Two connectors need a mount under the front edge of a 3 mm plate that stands 28 mm above a shelf. Datum: the plate's underside, at the mount's front face and mid-width.

The electrical plug is at x −26 mm and the gas bulkhead at x +26 mm, both 11 mm below datum. Each has an M14 tail through the mount, a hexagon in front (19 and 17 mm) and a 17 mm nut behind. The plug's tail has a flat 6.3 mm from its axis, toward +x, and must not turn. Flush M3 screws come down through the plate at x ±43.5 mm, 9 mm behind the face, with 5.5 mm lock nuts below.

Somebody will lean on the plug: 100 N down, 18.5 mm ahead of the face. Room is 110 mm wide and 17 mm deep behind the face, less two 7 mm posts that hang from the plate 10.5 mm behind the face, at x +3 and −55 mm. From 5.5 mm below datum down, gas fittings leave only 12.5 mm of that depth. It's for a cleanroom, 2,000 a year.

Leaning on the plug bends the two tabs that hold the bracket, and the nearer one takes 80% of it, 80 N. At the edge of its nut the lever is 24.75 mm, so a tab 10 mm wide in 2.5 mm sheet sees 80 x 24.75 / 10.4 = 190 MPa. In 2 mm sheet it would be 297 MPa, above the roughly 205 MPa at which annealed 304 yields. Through the screw hole the figure is 320 MPa if the clamped nut gives no support, so this needs a load test.

The part is laser cut from 304, folded and passivated, which leaves no paint to chip. The bends have an inside radius of one thickness, with 2.5 mm relief slots beside the tabs so the sheet doesn't tear.

The holes are 14.3 mm. The plug's has a flat 6.45 mm from its centre, which stops it turning. The face is 97 mm wide and ends 24.5 mm down, 3.5 mm clear of the shelf.

CAD program (build123d, mm):

```python
"""Bracket. The origin lies where the plate's underside meets the bracket's face."""

from build123d import *

FOOT_H = 28
HIGH = 17
M3_CLEAR = 3.4
BRACKET_W = 97
BRACKET_H = 24.5
BRACKET_R = 2
BRACKET_T = BRACKET_BEND = RELIEF_W = 2.5
TAB_W, TAB_HOLE_Y = 10, 9
RELIEF_L, WEB_GAP, PORT_X = 7, 0.6, 26
TAB_L, PORT_PLAY = 15, 0.15
TAB_X, BEND_OUT = (BRACKET_W - TAB_W) / 2, BRACKET_BEND + BRACKET_T
TAIL_D = 14
PLUG_FLAT = 6.3  # from the axis; it keeps the plug from turning in the bracket


def bracket_face():
    web_x = BRACKET_W / 2 - TAB_W - RELIEF_W
    with BuildSketch() as face:
        with Locations((0, -BEND_OUT)):
            Rectangle(BRACKET_W, BRACKET_H - BEND_OUT, align=(Align.CENTER, Align.MAX))
        fillet(face.vertices().group_by(Axis.Y)[0], BRACKET_R)
        with Locations((0, -WEB_GAP)):
            RectangleRounded(2 * web_x, RELIEF_L, BRACKET_R, align=(Align.CENTER, Align.MAX))
        with GridLocations(2 * web_x + RELIEF_W, 0, 2, 1):
            SlotOverall(2 * RELIEF_L, RELIEF_W, rotation=90, mode=Mode.SUBTRACT)
        with Locations((-PORT_X, HIGH - FOOT_H), (PORT_X, HIGH - FOOT_H)):
            Circle(TAIL_D / 2 + PORT_PLAY, mode=Mode.SUBTRACT)
        with Locations((-PORT_X + PLUG_FLAT + PORT_PLAY, HIGH - FOOT_H)):
            Rectangle(TAIL_D / 2, TAIL_D, align=(Align.MIN, Align.CENTER))
    return face.sketch


with BuildPart() as bracket:
    extrude(Plane.XZ * bracket_face(), amount=BRACKET_T, dir=(0, 1, 0))
    with BuildSketch(Plane.YZ.offset(-TAB_X), Plane.YZ.offset(TAB_X)):
        with Locations((BEND_OUT, -BEND_OUT)):
            Circle(BEND_OUT)
            Circle(BRACKET_BEND, mode=Mode.SUBTRACT)
            Rectangle(BEND_OUT, BEND_OUT, align=(Align.MAX, Align.MIN), mode=Mode.INTERSECT)
        with Locations((BEND_OUT, 0)):
            Rectangle(TAB_L - BEND_OUT, BRACKET_T, align=(Align.MIN, Align.MAX))
    extrude(amount=TAB_W / 2, both=True)
    fillet(bracket.edges().filter_by(Axis.Z).group_by(Axis.Y)[-1], BRACKET_R)
    with Locations((-TAB_X, TAB_HOLE_Y), (TAB_X, TAB_HOLE_Y)):
        Hole(M3_CLEAR / 2, BRACKET_T)

result = bracket.part
```
